A cylinder pushes a grapple's tine shut through a 29.9 mm pin that crosses the tine's box. This part holds the pin's plain end in one wall. A different part at the other wall locks the pin.

Measured from the box's middle plane:
- wall from 47 to 57 mm, 10 mm thick, with a 45.4 mm hole;
- the cylinder's eye, with the flanges of its bushes, ends at 38 mm and must stay centred, with about 1 mm of play;
- the pin ends at 98 mm, and its end must stay within reach of a drift.

The pin brings 39 kN to this wall. Both supports have to line up without boring after welding. Scrap strikes the outside of the box. One on each of four tines, 600 a year.

There are 9 mm between eye and wall, and they must be filled or the eye will wander along the pin. I let the boss do it. Its 45 mm spigot is 18 mm long, so it passes through the 10 mm wall and ends 1 mm short of the bush's flange. That also brings the support closer to the load, which shortens the bending arm of the pin.

Outside, a 50 mm collar stands 27 mm proud and gives the weld a shoulder. The bore is then 45 mm long, and 39 kN press on it with 29 MPa. The bare 10 mm wall would see 130 MPa.

The piece is turned from S355 and welded in on a ground mandrel together with the opposite boss, so a 30.2 mm bore is enough for the pin to pass both. The pin's end stands 14 mm out, ready for the drift.

CAD program (CadQuery, mm):

```python
"""Knee boss."""

import cadquery as cq

BOSS_PLAY = 0.2  # on the bore: each pair of bosses is welded on a ground mandrel, which holds it in line to this
LEAD = 1
EYE_PIN_D = 30
BOX_HALF = 57
KNEE_BOSS_D = 50
KNEE_SPIGOT_D = 45
KNEE_BOSS_LENGTH = 27
EYE_GAP = 39  # half the room between the bosses at a cylinder's eye


def lathe_section(*points):
    """Half section (diameter, z) of a round piece."""
    return cq.Workplane("XZ").polyline([(d / 2, z) for d, z in points]).close()


def led_bore(d, bottom, top, lead=LEAD):
    """Section points of a through bore with a lead-in at each end, from the top down."""
    return [(d + 2 * lead, top), (d, top - lead), (d, bottom + lead), (d + 2 * lead, bottom)]


def boss_section(bore, spigot_d, spigot, d, length):
    """A boss whose shoulder lies on z = 0, with its spigot below."""
    outside = [(spigot_d - 2 * LEAD, -spigot), (spigot_d, LEAD - spigot), (spigot_d, 0), (d, 0), (d, length - LEAD), (d - 2 * LEAD, length)]
    return outside, led_bore(bore + BOSS_PLAY, -spigot, length)


KNEE_BOSS = (EYE_PIN_D, KNEE_SPIGOT_D, BOX_HALF - EYE_GAP, KNEE_BOSS_D, KNEE_BOSS_LENGTH)


def boss(sizes):
    outside, bore = boss_section(*sizes)
    return lathe_section(*outside, *bore).revolve(360, (0, 0, 0), (0, 1, 0))


result = boss(KNEE_BOSS)
```
